- One sheet of a hybrid stepper motor's rotor.
- The stator's bore is 26 mm and its teeth match a rotor of 50 teeth; the air gap is to be 0.06 mm.
- The rotor has two packs, each 9 mm long, on either side of a ring magnet 23 mm across. The teeth of one pack must stand half a pitch off those of the other.
- Both packs are pressed on a 5.5 mm shaft seat and must not slip at 0.4 N m.
- The sheets of a pack must hold together before pressing.
- For 20,000 motors a year: 720,000 sheets.

The aim is one die for both packs. The 50 teeth stand a quarter pitch (1.8°) off a pair of 2 mm index holes on an 8 mm radius. Turn a pack over on the same pins and its teeth shift by half a pitch, as the motor needs, without a second sheet.

The sheet is stamped from 0.5 mm M400-50A electrical steel. The finished outside is 25.88 mm, which leaves the 0.06 mm air gap; it is ground after the packs are on the shaft, so that it runs true to the journals. The model shows the sheet as ground: the die must stamp the outside at 26.08 mm, 0.1 mm more a side, and the tooth gaps 0.6 mm deep from there. The tooth gaps are 1 mm wide and 0.5 mm deep.

The finished bore is 5.48 mm, a 0.02 mm press on the seat. The die must stamp it at 5.28 mm, 0.1 mm less a side; each pack, once locked, has its bore ground to size before it is pressed on. Four half-sheared dimples, also on the 8 mm radius and 45° from the index holes, lock the sheets: each 1.52 mm boss is pressed into a 1.5 mm recess.

The model, in FreeCAD:

```python
"""Rotor lamination."""

import FreeCAD as App
import Part
from FreeCAD import Vector

SHEET = 0.5
BORE_R = 13
GAP_W = 1
GAP_DEPTH = 0.5
DIMPLE_D = 1.5
DIMPLE_H = 0.15
DIMPLE_GRIP = 0.02
ROTOR_DIMPLES = (8, 45, 360, 4)
ROTOR_TEETH = 50
AIR_GAP = 0.06
ROTOR_SEAT_D = 5.5
INDEX_D = 2
INDEX_R = 8
ROTOR_GRIP = 0.02


def polar_array(shape, radius, start, angle, count):
    """Copies of a shape spaced evenly round the full circle."""
    first = shape.translated(Vector(radius, 0, 0))
    return [
        first.rotated(Vector(0, 0, 0), Vector(0, 0, 1), start + i * angle / count)
        for i in range(count)
    ]


def rotor_blank():
    """The teeth stand a quarter pitch off the index holes, so a pack that is turned over on the press's pins is half a pitch off."""
    disc = Part.makeCylinder(BORE_R - AIR_GAP, SHEET)
    holes = [Part.makeCylinder((ROTOR_SEAT_D - ROTOR_GRIP) / 2, SHEET)]
    for x in (INDEX_R, -INDEX_R):
        holes.append(Part.makeCylinder(INDEX_D / 2, SHEET, Vector(x, 0, 0)))
    gap = Part.makeBox(2 * GAP_DEPTH, GAP_W, SHEET, Vector(-GAP_DEPTH, -GAP_W / 2, 0))
    gaps = polar_array(gap, BORE_R - AIR_GAP, 90 / ROTOR_TEETH, 360, ROTOR_TEETH)
    return disc.cut(holes + gaps)


bumps = polar_array(
    Part.makeCylinder((DIMPLE_D + DIMPLE_GRIP) / 2, SHEET + DIMPLE_H), *ROTOR_DIMPLES
)
hollows = polar_array(Part.makeCylinder(DIMPLE_D / 2, DIMPLE_H), *ROTOR_DIMPLES)

result = rotor_blank().multiFuse(bumps).removeSplitter().cut(hollows)
Part.show(result)
```
